This is the white rear half of a delivery robot's round body. Sizes count from the robot's upright axis and the floor; +y points to the rear, away from the door.

- Cover the half from y = 0 rearward, from a light ring (radius about 241, top at 249) to a black visor of radius 202. The ring's tongue, radius 237.5, rises 6 inside the shell's hem and centres it.
- Fix to two flat steel rails, 32 wide, at x = ±210 at height 470, leaning inward 1 degree. Their M4 threads lie at y = 9, heights 490, 605, 660 and 742.
- Leave the seams' edges open for a cover strip's pegs at heights 432 and 766, and its 8 mm high catches at 474, 580 and 722.
- A lidar stands at y = 180, 54 across, scanning at height 294. It needs 200 degrees free.
- Hold two 16 mm push buttons within reach.
- Catch the cap's rim at both sides when someone leans on it. The rim is at radius 202, height 866 at y = 0, rising 10 degrees rearward.
- Clear the door, which swings open inside the shell on the +x side. Its outer radius is 197.5 at height 545 and 194.4 at 865.
- Take a 200 N push at height 632.
- Guests see it closely. 2,000 a year.

A large, visible, double-curved cover at 2,000 a year suits injection-moulded ABS. Because the body is round and cut at its diameter, the shell draws straight to the rear; only the screw holes beside the seams need slides.

The wall is 3 mm at the seams and grows to 3.3 in the middle, which leads the melt over the long flow. Flats inside both seams bear on the rails, and the spot-faced screw holes and notches lie where the cover strips hide them.

The lidar looks out of a 28 mm high slot whose back wall steps away to both sides, leaving 229 degrees free. A rounded notch lets its hood through. The slot's two ends give flat, sheltered places for the buttons.

Ledges stand 0.5 under the cap's rim, so they carry only when the cap is pressed. They are separate pieces, bonded to the inside of the skin: moulded on, they would thicken from 2.5 at the seam to about 6, solid with a 3 mm skin, and show as sink marks where guests look. Each is cut from 8 mm ABS sheet, 40 long from the seam rearward, 6.3 wide at the seam and 2.1 at its far end; turned over, it fits the other side. It tilts 10 degrees with the rim. Its straight edge lies at x = ±197.5, 3 clear of the door, and its curved edge leaves 0.2 to 0.5 for methacrylate adhesive. A jig pinned in the screw holes sets its height. If one ledge took 200 N at 5 from the skin, its joint of 40 x 8 would bear 0.6 N/mm2 in shear and 2.3 in bending, below the 5 or more that such adhesive holds on ABS. A small pad behind the lip takes the gate, in the gap to the visor, so the outer face has no scar. The pad reaches in to radius 202.6 and the gate is trimmed flush with it, which leaves 0.6 of that 1.3 mm gap; a pad to 202.1 would leave only 0.1, less than such mouldings scatter. The ledges' bond and the 200 N push are still to be tested.

The part in FreeCAD (millimetres):

```python
"""Rear shell."""

import math
import FreeCAD as App
import Part
from FreeCAD import Vector

WALL = 3
SEAM = 0.6
DRAFT = 1
BASE_R = 250
BODY_R, BODY_Z = 241.5, 250
WAIST_R, WAIST_Z = 214, 470
SILL_Z = 632
SHIELD_R = 204
HEAD_R, LIP_GAP, LIP_TOP_Z = 202, 0.5, 800
EDGE_AXIS_Y = 450  # the white skin's bevelled edge is swept about an upright axis behind the robot
SHOULDER = [(575, 863), (420, 894)]
VISOR_DIP = [(368, 892), (335, 862), (308, 812), (280, 768), (247, 736), (225, 722)]
TOP_Z = 937  # of the cap, on the axis
BUTTON_HOLE = 16.2
SLOT_Z, SLOT_H = 294, 28  # lidar slot
SLOT_BACK = [(260, 30), (170, 30), (162, 106), (45, 158)]  # x, y of its back wall, which leaves 229 degrees free
LIDAR_Y, LIDAR_NOTCH = 180, 30
SLOT_BUTTON_X = 207
RAIL_W, RAIL_LAND, RAIL_TOP = 32, 0.7, 756
SHELL_SCREW_Y, SHELL_SCREW_Z, SPOT = 9, (490, 605, 660, 742), 0.7
REAR_THICKER = 0.3  # the rear shell's skin thickens from its seams to its middle, which leads the melt
GATE_PAD_W, GATE_PAD_R, GATE_PAD_Z = 24, (202.6, 203.8), (732.8, 736.4)  # the rear shell is fed behind its lip, in the gap to the visor; the gate is trimmed flush
PEG_Z, PEG_D = (432, 766), 3
SNAP_Z = (474, 580, 722)
SNAP_NOTCH = (9.6, 10)
CLEAR = {3: 3.4, 3.5: 3.9, 4: 4.5, 5: 5.5, 6: 6.6}  # ISO 273 medium
SIDES = (-1, 1)


def tan(degrees):
    return math.tan(math.radians(degrees))


def polar(radius, bearing):
    return radius * math.cos(math.radians(bearing)), radius * math.sin(math.radians(bearing))


def both_sides(half):
    """A closed outline from its right half."""
    return [*half, *((-x, y) for x, y in reversed(half))]


def polygon_face(points):
    return Part.Face(Part.makePolygon([*points, points[0]]))


def facing(point, way):
    """A place whose z axis points that way."""
    z_dir = Vector(way).normalize()
    x_dir = Vector(0, 0, 1).cross(z_dir).normalize()
    return App.Placement(point, App.Rotation(x_dir, z_dir.cross(x_dir), z_dir, "ZXY"))


def waist_r(z):
    return WAIST_R - (z - WAIST_Z) * tan(DRAFT)


def on_seam(side, y, z, depth=0):
    """A place on the side seam, looking outward, so deep under the skin."""
    place = facing(Vector(side * waist_r(z), y, z), Vector(side, 0, tan(DRAFT)))
    return place * App.Placement(Vector(0, 0, -depth), App.Rotation())


BUTTONS = [Vector(side * SLOT_BUTTON_X, SLOT_BACK[0][1], SLOT_Z) for side in (1, -1)]  # wheel release, power


def body_form(inset=0, below=0):
    """The flared and waisted body, its sweep begun at the front."""
    top = Vector(0, -(waist_r(TOP_Z) - inset), TOP_Z)
    waist = Vector(0, -(WAIST_R - inset), WAIST_Z)
    hem = Vector(0, -(BODY_R - inset), BODY_Z)
    # the flare leaves the waist along its draft
    chord = hem - waist
    normal = Vector(0, 1, -tan(DRAFT))
    to_center = normal * (chord.dot(chord) / (2 * chord.dot(normal)))
    center = waist + to_center
    middle = center + ((waist + hem) * 0.5 - center).normalize() * to_center.Length
    flare = Part.Arc(waist, middle, hem).toShape()
    points = [hem]
    if below:
        points.append(Vector(0, hem.y, BODY_Z - below))
    points += [Vector(0, 0, BODY_Z - below), Vector(0, 0, TOP_Z), top, waist]
    profile = Part.Face(Part.Wire([flare, *Part.makePolygon(points).Edges]))
    return profile.revolve(Vector(0, 0, 0), Vector(0, 0, 1), 360)


def edge_form(inset=0):
    """All that lies under the white skin's edge: shoulders and visor dip."""
    start, crest = [Vector(r, 0, z) for r, z in SHOULDER]
    along = (crest - start).normalize()
    dip = Part.BSplineCurve()
    dip.interpolate(
        Points=[crest, *[Vector(r, 0, z) for r, z in VISOR_DIP]],
        InitialTangent=along,
        FinalTangent=Vector(-2, 0, -1),
    )
    dip_edge = dip.toShape()
    length = dip.length()
    count = 12
    points = []
    for k in range(2 * count + 1):
        u = dip.parameterAtDistance(length * k / (2 * count), dip.FirstParameter)
        tangent = dip_edge.tangentAt(u)
        points.append(dip_edge.valueAt(u) + Vector(-tangent.z, 0, tangent.x) * inset)
    arcs = [Part.Arc(*points[k:k + 3]).toShape() for k in range(0, 2 * count, 2)]
    first, last = start + Vector(-along.z, 0, along.x) * inset, points[-1]
    rest = Part.makePolygon([
        last,
        Vector(150, 0, last.z),
        Vector(150, 0, 150),
        Vector(first.x, 0, 150),
        first,
        points[0],
    ])
    profile = Part.Face(Part.Wire([*arcs, *rest.Edges]))
    form = profile.revolve(Vector(0, 0, 0), Vector(0, 0, 1), 90)
    return form.rotated(Vector(0, 0, 0), Vector(0, 0, 1), 225).translated(Vector(0, EDGE_AXIS_Y, 0))


def lip_form():
    """The room of the black core, on which the white skin's lip closes."""
    low, high = SHIELD_R + LIP_GAP, HEAD_R + LIP_GAP
    outline = [(0, 340), (low, 340), (low, SILL_Z + 10), (high, LIP_TOP_Z), (high, 1000), (0, 1000)]
    profile = polygon_face([Vector(0, -r, z) for r, z in outline])
    return profile.revolve(Vector(0, 0, 0), Vector(0, 0, 1), 360)


def rail_lands():
    """Flats inside both side seams, where the shells bear on the brackets."""
    lean = RAIL_W / 2 * tan(0.6)
    outline = [(0, lean), *both_sides([(RAIL_W, -lean), (RAIL_W, 2 * WALL)])]
    land = polygon_face([Vector(x, 0, z) for x, z in outline]).extrude(Vector(0, -(RAIL_TOP - WAIST_Z + 8), 0))
    return [land.transformed(on_seam(side, 0, RAIL_TOP + 3, WALL + RAIL_LAND).toMatrix()) for side in SIDES]


def seam_notches():
    """The ways for the side strips' pegs and catches through both seams."""
    across, high = (size / 2 for size in SNAP_NOTCH)
    size = PEG_D + 0.3
    peg = Part.makeBox(size, size, 4 * WALL, Vector(-size / 2, -size / 2, -2 * WALL))
    peak = high + across * tan(3)
    outline = [(0, -peak), (across, -high), (across, high), (0, peak), (-across, high), (-across, -high)]
    snap = polygon_face([Vector(x, y, -2 * WALL) for x, y in outline]).extrude(Vector(0, 0, 4 * WALL))
    notches = [peg.transformed(on_seam(side, 0, z).toMatrix()) for side in SIDES for z in PEG_Z]
    notches += [snap.transformed(on_seam(side, 0, z).toMatrix()) for side in SIDES for z in SNAP_Z]
    return notches


def seam_holes():
    """Spot-faced screw holes and notches under the side strips."""
    hole = Part.makeCylinder(CLEAR[4] / 2, 2 * WALL, Vector(0, 0, -2 * WALL))
    spot = Part.makeCylinder(4.3, WALL)
    screw = hole.fuse(spot)
    holes = [
        screw.transformed(on_seam(side, SHELL_SCREW_Y, z, SPOT).toMatrix())
        for side in SIDES
        for z in SHELL_SCREW_Z
    ]
    return holes + seam_notches()


def slot_form(grow=0):
    """The lidar slot, drafted toward the rear."""
    near, far = SLOT_H / 2 + grow, SLOT_H / 2 + grow + 300 * tan(0.7)
    outline = [Vector(x, y, SLOT_Z - SLOT_H) for x, y in both_sides([(SLOT_BACK[0][0], 290), *SLOT_BACK])]
    corners = []
    for i, point in enumerate(outline):
        before = (point - outline[i - 1]).normalize()
        after = (outline[(i + 1) % len(outline)] - point).normalize()
        n1, n2 = Vector(-before.y, before.x, 0), Vector(-after.y, after.x, 0)
        corners.append(point + (n1 + n2) * (grow / (1 + n1.dot(n2))))
    plan = polygon_face(corners).extrude(Vector(0, 0, 2 * SLOT_H))
    # the front corners are convex, the ones behind them hollow
    for radius, low, high in ((12 + grow, 0, 60), (12 - grow, 60, 200)):
        edges = [
            e for e in plan.Edges
            if e.BoundBox.ZLength > SLOT_H
            and abs(e.CenterOfMass.x) < 200
            and low < e.CenterOfMass.y < high
        ]
        plan = plan.makeFillet(radius, edges)
    side_view = [(0, SLOT_Z - near), (300, SLOT_Z - far), (300, SLOT_Z + far), (0, SLOT_Z + near)]
    wedge = polygon_face([Vector(-300, y, z) for y, z in side_view]).extrude(Vector(600, 0, 0))
    return plan.common(wedge)


def lidar_notch():
    """The way for the lidar's hood through the slot's floor, back and ceiling."""
    depth = SLOT_H / 2 + 3 * WALL
    z = SLOT_Z - depth
    x, y = polar(LIDAR_NOTCH, 3)
    arc = Part.Arc(
        Vector(-x, LIDAR_Y + y, z),
        Vector(0, LIDAR_Y + LIDAR_NOTCH, z),
        Vector(x, LIDAR_Y + y, z),
    ).toShape()
    outline = both_sides([(x, LIDAR_Y + y), (x + 30 * tan(3), LIDAR_Y + y - 30)])
    sides = Part.makePolygon([Vector(px, py, z) for px, py in outline])
    return Part.Face(Part.Wire([arc, *sides.Edges])).extrude(Vector(0, 0, 2 * depth))


def rear_room(inset):
    """Inside the rear shell. Its lip begins at the shoulders' crest, where a mould can draw it."""
    lip = Part.makeBox(500, 200, 350, Vector(-250, 100, 650)).cut(edge_form(inset))
    room = body_form(inset, below=60).translated(Vector(0, -REAR_THICKER, 0))
    return room.cut(lip).cut(slot_form(inset))


def gate_pad():
    height = GATE_PAD_Z[1] - GATE_PAD_Z[0]
    base = Vector(0, 0, GATE_PAD_Z[0])
    ring = Part.makeCylinder(GATE_PAD_R[1], height, base).cut(Part.makeCylinder(GATE_PAD_R[0], height, base))
    return ring.common(Part.makeBox(GATE_PAD_W, BASE_R, height, Vector(-GATE_PAD_W / 2, 0, GATE_PAD_Z[0])))


room = rear_room(WALL)
for land in rail_lands():
    room = room.cut(land)

shell = body_form().common(Part.makeBox(600, 300, 800, Vector(-300, SEAM / 2, 200)))
shell = shell.common(edge_form())
for tool in (slot_form(), lip_form(), room, lidar_notch(), *seam_holes()):
    shell = shell.cut(tool)
shell = shell.fuse(gate_pad())  # the ledges under the cap's rim are pieces of their own, bonded in
for button in BUTTONS:
    shell = shell.cut(Part.makeCylinder(BUTTON_HOLE / 2, 2 * WALL, button, Vector(0, -1, 0)))

result = shell.removeSplitter()
Part.show(result)
```
